On a camera drone, a slim fin bridges the corner between the belly and the underside of the left wing root. Left is as seen from ahead, facing the nose. Measure x to the left from the centre line, y rearward from the wing spar's centre and z up from the belly's underside. The lower end meets the body where its skin leaves the belly, at about x = 64, z = 16, and climbs to z = 28 at x = 80. The upper end meets the wing root near x = 158, where the underside rises from z = 61 at y = 29 to z = 66 at y = 55. Belly and wing root are one painted PA12 shell. The upper part of the left leg folds up ahead of y = 0, so that space must stay free. No flight load is assigned to the fin, but it must stand handling outdoors. We need 100 a year.

Both ends must follow curved skins, so I print the fin in PA12 and cut its ends to the body's own surfaces, with 0.08 mm left for epoxy. Printed PA12 strays by about 0.3 mm at this size, more than that gap, so each fin is still tried dry, its high spots are sanded off, and a filled epoxy takes up the rest. The bonding faces of fin and shell are masked before painting, as on paint the joint would hold no better than the paint.

From the belly it runs outward with its underside level at z = 15, then turns up at x = 124 to the wing. The lower limb thins toward the knee, and the rising limb is 7 to 8 mm thick. It is solid, so no powder can be trapped. The knee has 4 mm radii inside and out, which avoids a sharp notch where handling would bend it.

In plan the fin is centred on y = 42. Its chord narrows from about 70 mm at the belly to 36 mm near the knee and about 25 mm at the wing. This gives the lower bond a long foot and keeps the front edge at about y = 7, behind the folding leg. It is printed on its side, with the layers running round the knee.

CAD program (FreeCAD, mm):

```python
"""Left strut, as seen from ahead. X points right here, so the fin lies at negative x; Y runs rearward from the wing spar's centre, and Z up from the belly's underside."""

import math

import FreeCAD as App
import Part
from FreeCAD import Vector

GLUE = 0.08
WIDEST = 82
HULL = [
    (0, -290, 300, 4, 143, (1.7, 2.6), WIDEST),
    (20, -283, 294, 5, 141, (1.7, 2.6), WIDEST),
    (40, -255, 272, 7, 136, (1.7, 2.6), WIDEST),
    (60, -205, 232, 13, 128, (1.7, 2.6), WIDEST),
    (80, -148, 160, 28, 118, (1.8, 2.4), WIDEST),
    (100, -110, 112, 49, 112, (2, 2.2), WIDEST),
    (130, -88, 88, 57, 110, (2, 2), WIDEST),
    (180, -75, 75, 62, 109, (2, 2), WIDEST),
    (275, -62, 62, 74, 114, (2, 2), 92),
    (395, -50, 50, 87, 119, (2, 2), 103),
    (450, -52, 52, 91, 119, (2, 2), 105),
    (485, -68, 68, 93, 119, (2, 2), 106),
    (520, -94, 94, 95, 119, (2, 2), 107),
]
SPAN = [(-row[0], *row[1:]) for row in HULL[:0:-1]] + HULL
WING_ROOT = 165
STRUT = [(50, 15), (124, 15), (164, 68), (154, 68), (120, 21), (50, 28)]
STRUT_Y, STRUT_CHORD = 42, (80, 36, 24)


def spline(points, start, end):
    """A cubic spline through the points, one unit of parameter apart, with the given derivatives at its ends."""
    last = len(points) - 1
    factors, parts = [0.0], [start]
    for i in range(1, last):
        factor = 1 / (4 - factors[-1])
        parts.append(((points[i + 1] - points[i - 1]) * 3 - parts[-1]) * factor)
        factors.append(factor)
    slopes = [end]
    for factor, part in zip(factors[:0:-1], parts[:0:-1]):
        slopes.append(part - slopes[-1] * factor)
    slopes.append(start)
    slopes.reverse()

    poles = [points[0], points[0] + start / 3]
    for i in range(1, last):
        poles.append((points[i] + slopes[i] / 3) * 2 - (points[i + 1] - slopes[i + 1] / 3))
    poles += [points[-1] - end / 3, points[-1]]
    curve = Part.BSplineCurve()
    curve.buildFromPolesMultsKnots(poles, [4] + [1] * (last - 1) + [4], [float(k) for k in range(last + 1)], False, 3)
    return curve.toShape()


def section(x, y0, y1, z0, z1, n, mid):
    """The outline across X at x: y0 to y1 wide at height mid, z0 to z1 high. n above and below: 2 is an ellipse, 3 is full."""
    y, half, edges = (y0 + y1) / 2, (y1 - y0) / 2, []
    for high, power in zip((z1 - mid, z0 - mid), n):
        turns = [k * math.pi / 400 for k in range(401)]
        fine = [Vector(0, math.copysign(abs(math.cos(t)) ** (2 / power), math.cos(t)), round(math.sin(t), 9) ** (2 / power)) for t in turns]
        run = [0.0]
        for a, b in zip(fine, fine[1:]):
            run.append(run[-1] + (b - a).Length)
        unit = [fine[0]]
        for k in range(1, 10):
            s = run[-1] * k / 10
            i = max(j for j, r in enumerate(run) if r <= s)
            unit.append(fine[i] + (fine[i + 1] - fine[i]) * ((s - run[i]) / (run[i + 1] - run[i])))
        unit.append(fine[-1])
        ways = [Vector(0, 0, way * high * run[-1] / 10) for way in (1, -1)]
        edges.append(spline([Vector(x, y + half * p.y, mid + high * p.z) for p in unit], *ways))
    return Part.Wire(edges)


def between(rows, x):
    """The row at x, on smooth curves through the given rows that never overshoot them."""
    flat = [(*r[:5], *r[5], r[6]) for r in rows]
    steps = [b[0] - a[0] for a, b in zip(flat, flat[1:])]
    rates = [[(v - u) / h for u, v in zip(a, b)] for a, b, h in zip(flat, flat[1:], steps)]
    slopes = [rates[0], *([2 * p * q / (p + q) if p * q > 0 else 0 for p, q in zip(a, b)] for a, b in zip(rates, rates[1:])), rates[-1]]
    k = max(i for i, r in enumerate(flat[:-1]) if r[0] <= x)
    t, h = (x - flat[k][0]) / steps[k], steps[k]
    r = [(1 + 2 * t) * (1 - t) ** 2 * a + t * (1 - t) ** 2 * h * p + t * t * (3 - 2 * t) * b + t * t * (t - 1) * h * q for a, b, p, q in zip(flat[k], flat[k + 1], slopes[k], slopes[k + 1])]
    return (*r[:5], (r[5], r[6]), r[7])


def body(rows, x0, x1, count):
    """A smooth solid along X from x0 to x1 through count sections."""
    wires = []
    for k in range(count):
        x = x0 + (x1 - x0) * k / (count - 1)
        wires.append(section(x, *between(rows, x)[1:]))
    return Part.makeLoft(wires, True, False, False, 8)


def prism(points, direction):
    return Part.Face(Part.makePolygon(points + points[:1])).extrude(direction)


def make_right_strut():
    side = prism([Vector(x, STRUT_Y - STRUT_CHORD[0] / 2, z) for x, z in STRUT], Vector(0, STRUT_CHORD[0], 0))
    knee = [Vector(x, STRUT_Y, z) for x, z in (STRUT[1], STRUT[4])]
    side = side.makeFillet(4, [e for e in side.Edges if any((e.CenterOfMass - p).Length < 0.01 for p in knee)])

    # both edges sweep toward the knee
    edge = list(zip((STRUT[0][0], STRUT[1][0] - 8, WING_ROOT), STRUT_CHORD))
    outline = [Vector(x, STRUT_Y - chord / 2, 0) for x, chord in edge]
    outline += [Vector(x, STRUT_Y + chord / 2, 0) for x, chord in edge[::-1]]
    fin = side.common(prism(outline, Vector(0, 0, WIDEST)))

    hull = body(SPAN, -WING_ROOT, WING_ROOT, 29)
    return fin.cut(hull.translated(Vector(0, 0, -GLUE))).removeSplitter()


right = make_right_strut()

result = right.mirror(Vector(0, 0, 0), Vector(1, 0, 0))
Part.show(result)
```
